A welding cable ends in an open terminal on the robot's wire feeder: 350 A, at welding voltage, within reach of the operator's hand. Cover it.

Datum is the terminal's M8 screw, on the upright face of an insulating block. Round it lies a live brass clamp, 22 wide and 36 high, its centre 8 mm above the screw. It stands 0.5 mm out of the face. On the clamp lies a cable lug 4 mm thick and 16 wide, then the screw's head, 13 across and 8 high. The lug's barrel, 14 mm across with its insulating sleeve and level with the lug's underside, leaves toward the rear, 25° below level. Barrel and sleeve run from 13 to 44 mm from the screw. The block has two M4 threads 26 mm below the screw, 8 mm to each side. Its face ends 16 mm ahead of the screw and 32 mm above it.

The terminal gets warm, and spatter flies. 300 a year.

It has to insulate, bear warmth and shrug off spatter, and 300 a year don't pay for a mould. So I mill it from phenolic laminate plate.

Outside it is 30 × 64 mm and 18 mm thick, level with the block's top edge. Two pockets, 15 mm deep, overlap inside. One, 24 × 38 mm, clears the clamp by 1 mm all round. The other, 17 mm wide, follows the lug at 25° and runs out through the rear edge, so the cable leaves without a bend. The barrel's last 27 mm stand outside the cover, and only the sleeve insulates them: a lug whose sleeve is missing or torn must be changed before the cover goes on.

Clamp, lug and screw head stand 12.5 mm out of the block, and the lug's barrel 14.5 mm. That leaves at least 0.5 mm of air under a floor 3 mm thick.

Both fixing screws pass through solid laminate below the pockets, so their heads can't touch live metal. The holes are 4.5 mm for M4.

The model, in CadQuery:

```python
"""Terminal cover. The terminal's screw is at x = -96, z = -16, and the block's face at y = 25; x points to the rear, y out of the block and z up."""

import cadquery as cq

LEVER_Y = -6
CLEAR = {3: 3.4, 4: 4.5, 5: 5.5, 6: 6.6, 8: 9, 10: 11, 12: 13}

GUIDE_T = 31
GUIDE_FAR = LEVER_Y + GUIDE_T
POWER_AT = (-96, -8)
PINCH_AT, LUG_DROOP, TERMINAL_SCREWS = (POWER_AT[0], -16), 25, [(POWER_AT[0] + u, -42) for u in (-8, 8)]
TERMINAL_T, TERMINAL_DEEP = 18, 15

face = cq.Workplane("XZ", origin=(0, GUIDE_FAR, 0))

power_room = face.center(*POWER_AT).rect(24, 38).extrude(-TERMINAL_DEEP).edges("|Y").fillet(4.5)
lug_room = (
    face.center(PINCH_AT[0] + 14, PINCH_AT[1])
    .rect(40, 17)
    .extrude(-TERMINAL_DEEP)
    .edges("|Y")
    .fillet(4.5)
    .rotate((PINCH_AT[0], 0, PINCH_AT[1]), (PINCH_AT[0], 1, PINCH_AT[1]), LUG_DROOP)
)
screw_holes = face.pushPoints(TERMINAL_SCREWS).circle(CLEAR[4] / 2).extrude(-TERMINAL_T)

result = (
    face.center(POWER_AT[0], -16)
    .rect(30, 64)
    .extrude(-TERMINAL_T)
    .edges("|Y")
    .fillet(4)
    .cut(power_room)
    .cut(lug_room)
    .cut(screw_holes)
)
```
